Platform of a robot carriage. Measure from its middle; y runs along the track.

- Below: two bars, tops 28 mm wide at x = ±252, 920 long. Each has M10 threads at y = 0, ±190, ±360, ±435. Two 10 mm dowels stand at (−252, ±140).
- Sheet covers beyond x = ±270 lie 4.5 mm below the bars' tops.
- Above: an arm on four 105 mm square feet, M16 bolts on a 400 mm square about (0, −125), 12 mm dowels at (−165, −340) and (160, 65).
- A gearbox 101 mm square passes through at (−188, 265). Its plate hangs below on four M10 screws and shifts 0.8 mm in x.
- A chain loop 100 mm wide rises through the +y edge as far in as y = 400.
- Pump, chain end and switches need M6 threads.
- Below, a block that adjusts the gearbox plate hangs on two M8 screws at (−106, 242) and (−106, 288). A felt pinion's axle needs an M10 thread at (−201, 95), an oil manifold M6 threads at (120, 260) and (120, 340).
- Two earth terminals need M8 threads at (90, 275) and (70, 300). Switch cables and an oil line pass down through a 30 mm hole at (110, 385).
- Load: 304 kg; crash tilt along y 6,600 N m.
- 120 a year.

The arm's bolts stand 52 mm inside the bars, so the plate bends little: in a crash (6,600 / 0.8 + 304 × 9.81 / 4) × 0.052 = about 470 N m at one foot. On 150 mm of width, 22 mm thick, that is 39 MPa. I choose 25 mm S235 plate, 630 x 920 mm, laser-cut. It gives the M16 bolts 21 mm of thread.

Milling both faces all over would be wasted. Two strips below and four 115 mm pads above are cut 1.5 mm deep, where bars, gearbox plate and feet bear. Outside the strips the underside still clears the covers by 3 mm.

The gearbox window is 109 mm square, 4 mm clear all round. The gearbox plate's M10 screws pass through 13 mm holes, which allow more than the shift it needs. A bay 112 mm wide and 60 mm deep gives the chain loop 6 mm each side.

The part in CadQuery (millimetres):

```python
"""Deck. z = 0 lies at the bars' tops; outside the milled strips the underside is at z = -1.5."""

import math
import cadquery as cq

PITCH = {3: 0.5, 4: 0.7, 5: 0.8, 6: 1, 8: 1.25, 10: 1.5, 12: 1.75, 16: 2}
TAP_DRILL = {3: 2.5, 4: 3.3, 5: 4.2, 6: 5, 8: 6.8, 10: 8.5, 12: 10.2, 16: 14}
CLEAR = {3: 3.4, 4: 4.5, 5: 5.5, 6: 6.6, 8: 9, 10: 11, 12: 13.5, 16: 18}
LEAD_IN = 0.5
MILL_BREAK = 0.5


def grid(w, h, at=(0, 0)):
    return sorted({(at[0] + i * w / 2, at[1] + j * h / 2) for i in (-1, 1) for j in (-1, 1)})


def up(z):
    return cq.Workplane("XY", origin=(0, 0, z))


def down(z):
    return cq.Workplane(cq.Plane((0, 0, z), (1, 0, 0), (0, 0, -1)))


def under(points):
    """The same points as seen from below."""
    return [(x, -y) for x, y in points]


BED_W = 700
BEAM_W = 100
SHEET_T = 2
RAIL_X = BED_W / 2 - SHEET_T - BEAM_W / 2
BEAM_IN = RAIL_X - BEAM_W / 2
TROUGH_W = 112
MODULE = 2
HELIX = 19.528
PINION_Z = 30
PINION_R = MODULE * PINION_Z / 2 / math.cos(math.radians(HELIX))
RACK_LINE = 22
LEDGE_LIP = 6
RACK_X = -BEAM_IN + LEDGE_LIP
DECK_W = 630
DECK_L = 920
DECK_PLATE = 25
DECK_R = 8
DECK_LAND, DECK_STRIPS = 1.5, [(-272, -64), (232, 272)]  # lands for the bars, the gearbox plate and the arm's feet are milled into the plate
DECK_T = DECK_PLATE - DECK_LAND
DECK_BREAK = DECK_LAND + MILL_BREAK  # under the deck, so that the lands keep a chamfer where they run out
ARM_Z = DECK_T - DECK_LAND
RISER_X = (-60, 46)
RISER_RIB = 28
RIB_X = RISER_X[0] + RISER_RIB / 2
RISER_TAPS, RISER_PINS = [(RIB_X, y) for y in (-435, -360, -190, 0, 190, 360, 435)], grid(0, 280, (RIB_X, 0))
ARM_Y, ARM_BOLTS, ARM_DOWELS = -125, 400, [(-165, -215), (160, 190)]  # the pins fit one way round only
DRIVE_AT = (RACK_X + RACK_LINE + PINION_R, 265)
GEARBOX = 101
MOUNT_TAPS = grid(60, 156, (5, 0))
JACK_X = 82
JACK_TAPS = grid(0, 46)
FELT_Z, FELT_Y = 18, 95
FELT_AT = (RACK_X + RACK_LINE + PINION_R * FELT_Z / PINION_Z, FELT_Y)
SWITCH_X = 212
SWITCH_TAPS = grid(0, 220, (-26, 0))
STAND_AT = (218, 450)
STAND_TAPS = grid(140, 0, (0, -40))
MANIFOLD_AT, MANIFOLD_TAPS, WAY_AT, WAY_D = (120, 300), grid(0, 80), (110, 385), 30
EARTH_TAPS = [(90, 275), (70, 300)]
CHAIN_TAPS = grid(50, 0, (0, 50))
CHAIN_END_Y, BAY_Y, BAY_W, BAY_R = 350, 400, TROUGH_W, 6  # the tow end stands inboard; at the far end of the stroke the loop rises through a bay in the deck's edge
EAR = 245
EAR_W = 105


def moved(points, at):
    return [(x + at[0], y + at[1]) for x, y in points]


DECK_SCREWS = [(s * (RAIL_X + x), y) for s in (-1, 1) for x, y in RISER_TAPS]
DECK_PINS = [(-RAIL_X - x, y) for x, y in RISER_PINS]  # in the bar at -x only; the other bar is set by its own guide rail
JACK_AT = (DRIVE_AT[0] + JACK_X, DRIVE_AT[1])

DECK_EDGE = [(-DECK_W / 2, -DECK_L / 2), (DECK_W / 2, -DECK_L / 2), (DECK_W / 2, DECK_L / 2), (BAY_W / 2, DECK_L / 2), (BAY_W / 2, BAY_Y),
             (-BAY_W / 2, BAY_Y), (-BAY_W / 2, DECK_L / 2), (-DECK_W / 2, DECK_L / 2)]
DECK_WINDOW = up(DECK_T).pushPoints([DRIVE_AT]).rect(GEARBOX + 8, GEARBOX + 8).extrude(-DECK_PLATE).edges("|Z").fillet(11)
EAR_LANDS = grid(2 * EAR - EAR_W, 2 * EAR - EAR_W, (0, ARM_Y))

part = (
    up(DECK_T)
    .polyline(DECK_EDGE)
    .close()
    .extrude(-DECK_PLATE)
    .edges("|Z")
    .filter(lambda e: abs(e.Center().x) < BAY_W)
    .fillet(BAY_R)
    .edges("|Z")
    .edges("<X or >X")
    .fillet(DECK_R)
    .cut(DECK_WINDOW)
)
part = part.faces(">Z").edges().chamfer(MILL_BREAK)
part = part.faces("<Z").edges().chamfer(DECK_BREAK)

for x0, x1 in DECK_STRIPS:
    part = part.cut(cq.Workplane("XY").center((x0 + x1) / 2, 0).rect(x1 - x0, DECK_L).extrude(-DECK_LAND))
for land in EAR_LANDS:
    part = part.cut(up(ARM_Z).center(*land).rect(EAR_W + 10, EAR_W + 10).extrude(DECK_LAND).edges("|Z").fillet(11))

# The holes from above; those that stay open to the hand have a chamfer
part = (
    part.copyWorkplane(up(DECK_T))
    .pushPoints([WAY_AT]).cskHole(WAY_D, WAY_D + 2 * LEAD_IN, 90)
    .pushPoints(DECK_SCREWS).cskHole(18, 18 + 2 * LEAD_IN, 90, depth=11)
    .pushPoints(DECK_SCREWS).hole(CLEAR[10])
    .pushPoints(moved(MOUNT_TAPS, DRIVE_AT)).hole(13)
    .pushPoints(moved(JACK_TAPS, JACK_AT)).hole(CLEAR[8])
    .pushPoints(grid(ARM_BOLTS, ARM_BOLTS, (0, ARM_Y))).hole(16)
    .pushPoints(moved(STAND_TAPS, STAND_AT) + moved(under(CHAIN_TAPS), (0, CHAIN_END_Y))).hole(6)
    .pushPoints(EARTH_TAPS).hole(8)
    .pushPoints(DECK_PINS).hole(10)
)
part = part.copyWorkplane(up(ARM_Z)).pushPoints(moved(ARM_DOWELS, (0, ARM_Y))).hole(12, 15)

# The blind threads from below, each with its tap drill running on by two pitches
part = (
    part.copyWorkplane(down(-DECK_LAND))
    .pushPoints(under(moved(SWITCH_TAPS, (SWITCH_X, 0)) + moved(MANIFOLD_TAPS, MANIFOLD_AT)))
    .cboreHole(TAP_DRILL[6], 6, 12, depth=12 + 2 * PITCH[6])
)
part = (
    part.copyWorkplane(down(0))
    .pushPoints(under([FELT_AT]))
    .cboreHole(TAP_DRILL[10], 10, 14, depth=14 + 2 * PITCH[10])
)

result = part
```
